- What it does: lines the shaft between a centrifuge lid's opening and the sliding door below, so that drips and dropped caps do not get into the lid's works.
- Datum: underside of the lid's 1.5 mm top sheet; centre of the opening.
- Opening: 222 × 200 mm, corner radius 48. A robot lifts tubes through it, so nothing may narrow it.
- Door: its top is 46 mm down, and it slides 210 mm to the rear.
- The door's drive arm passes 115.5 mm to the right of centre, from 33.5 mm down.
- A lock stands near the front right corner, from x = 102 and y = −88 outward, its top 10.5 mm down.
- Load: light knocks. Wiped daily. 50 a year.

This is a deep, thin ring with large corners and almost no load. In sheet it would need rolling and a seam; a mould would not pay at fifty a year. Printed in PA12 it comes in one piece.

The inside repeats the opening exactly, 222 × 200 mm with 48 mm corners, so nothing catches a tube. The wall is 2 mm, which puts its side at 113 mm and leaves 2.5 mm to the drive arm. The round corner also passes the lock.

The collar is 45 mm deep and ends 1 mm above the door: close enough to stop a cap, without rubbing.

At the top a flange 2 mm thick reaches 10 mm beyond the opening all round. It gives the adhesive its area under the lid, and lies above the lock. No screws show on top of the lid. The nylon is left as printed.

The model, in build123d:

```python
"""Hatch collar. Bonded under the lid; it lines the hatch down to the door.
z = 0 is the underside of the lid's top sheet. x = y = 0 is the middle of the lid; the opening's centre lies at y = -86, toward the front."""

from types import SimpleNamespace as Sizes
from build123d import *

CENTRIFUGE = Sizes(at=(556.5, 176.5), w=517, d=687, skirt=25, foot=30, base=5, top=330, seal=7, foam=10, h=391, sheet=1.5, bend=2, post=25, screw_z=278, feet=(440, 600))
HATCH = Sizes(y=-86, w=222, d=200, r=48, door=(260, 216, 3), door_z=1.5, stroke=210, guide=(16, 440, 8))


def grid(nx, ny, px, py, at=(0, 0)):
    return [(at[0] + (i - (nx - 1) / 2) * px, at[1] + (k - (ny - 1) / 2) * py) for k in range(ny) for i in range(nx)]


def rounded(width, depth, radius, z=0, at=((0, 0),)):
    with BuildSketch(Plane.XY.offset(z)) as sketch:
        with Locations(*at):
            RectangleRounded(width, depth, radius) if radius else Rectangle(width, depth)
    return sketch.sketch


C = CENTRIFUGE
C.floor, C.lid = C.foot + C.base, C.top + C.seal
C.posts = grid(2, 2, C.w - C.post - 8, C.d - C.post - 2 * C.sheet)
C.panel_screws = [(x, C.screw_z) for x, _ in C.posts[:2]]
C.lid_screws = [(way, y) for way in (-1, 1) for y in (-250, 250)]
HATCH.guide_screws = grid(1, 4, 0, 140, (3, 0))
HATCH.guide_x, HATCH.guide_y = HATCH.door[0] / 2 + 3.3, HATCH.y + HATCH.stroke / 2


def hatch_outline(grow=0, z=0):
    return rounded(HATCH.w + 2 * grow, HATCH.d + 2 * grow, HATCH.r + grow, z, [(0, HATCH.y)])


with BuildPart() as collar:
    extrude(hatch_outline(2), amount=C.lid + 3 + HATCH.door_z + HATCH.door[2] + C.sheet - C.h)
    extrude(hatch_outline(10), amount=-2)
    extrude(hatch_outline(), amount=C.lid - C.h, mode=Mode.SUBTRACT)

result = collar.part
```
